Hollow guide rollers keep a greenhouse robot on its heating pipes. Each is open at its inner end, and this part closes that end and holds one of the roller's two bearings.

Datum: the roller's inner end face, on its axis.
- Roller: bore 76 mm, 28 mm deep, ending on a 1 mm shoulder.
- Bearing: sealed, 20 x 42 x 12 mm, with its near face 14 mm in. It goes in from the datum end.
- A clamp collar on the fixed shaft, 38 mm across, fills the first 12.5 mm and must not rub.
- Load: up to 250 N radially through the bearing, at 230 rpm.
- It must stay put without play for the roller's life.
- Damp air and spray.
- 40 a year.

A press fit needs no screws and leaves no play, so the cap is 76.06 mm across for the 76 mm bore and 28 mm long, seated on the roller's shoulder with its end flush. It is 6061-T6, turned from tube and anodised.

Inside, the first 13 mm open to 43 mm, which clears the collar by 2.5 mm all round. Then comes the bearing seat, 41.99 mm for a light press, from 14 to 26 mm. A 2 mm lip with a 37 mm bore stops the outer ring and leaves the inner one free.

At 250 N the seat sees 250 / (42 x 12) = 0.5 MPa, so fit and not strength sets the sizes. Four blind holes, 8 mm across and 20 mm deep, lie on a 31 mm radius in the outer face. They leave 3 mm of wall to the press fit.

The part in OpenSCAD (millimetres):

```openscad
// Roller cap.

$fn = 192;

BEARING_6004 = [20, 42, 12, 27];  // bore, outside, width, over the inner ring
PRESS = 0.01;
ROLLER_HOLE_R = 31;
ROLLER_HOLE = [8, 20];  // diameter, depth
ROLLER_END = 28;
CAP_R = 38;
SHAFT_COLLAR = [19, 14];
CHAMFER = 0.5;
eps = 0.2;

// A blind hole with a drill point, going up from z = 0.
module hole_shape(d, depth) {
    rotate_extrude()
        polygon([
            [0, -eps],
            [d / 2, -eps],
            [d / 2, depth],
            [0, depth + d / 2 * tan(31)]
        ]);
}

module roller_holes() {
    for (t = [0 : 90 : 270])
        rotate([0, 0, t])
            translate([ROLLER_HOLE_R, 0, 0])
                hole_shape(ROLLER_HOLE[0], ROLLER_HOLE[1]);
}

module roller_cap_outline() {
    outside = BEARING_6004[1];
    width = BEARING_6004[2];
    low = SHAFT_COLLAR[1];
    r = CAP_R + 3 * PRESS;
    seat = outside / 2 - PRESS / 2;
    land = outside / 2 - 2.5;
    mouth = outside / 2 + 0.5;

    polygon([
        [mouth, CHAMFER],
        [mouth + CHAMFER, 0],
        [r - CHAMFER, 0],
        [r, CHAMFER],
        [r, ROLLER_END - CHAMFER],
        [r - CHAMFER, ROLLER_END],
        [land, ROLLER_END],
        [land, low + width],
        [seat, low + width],
        [seat, low],
        [mouth, low - 1]
    ]);
}

difference() {
    rotate_extrude()
        roller_cap_outline();
    roller_holes();
}
```
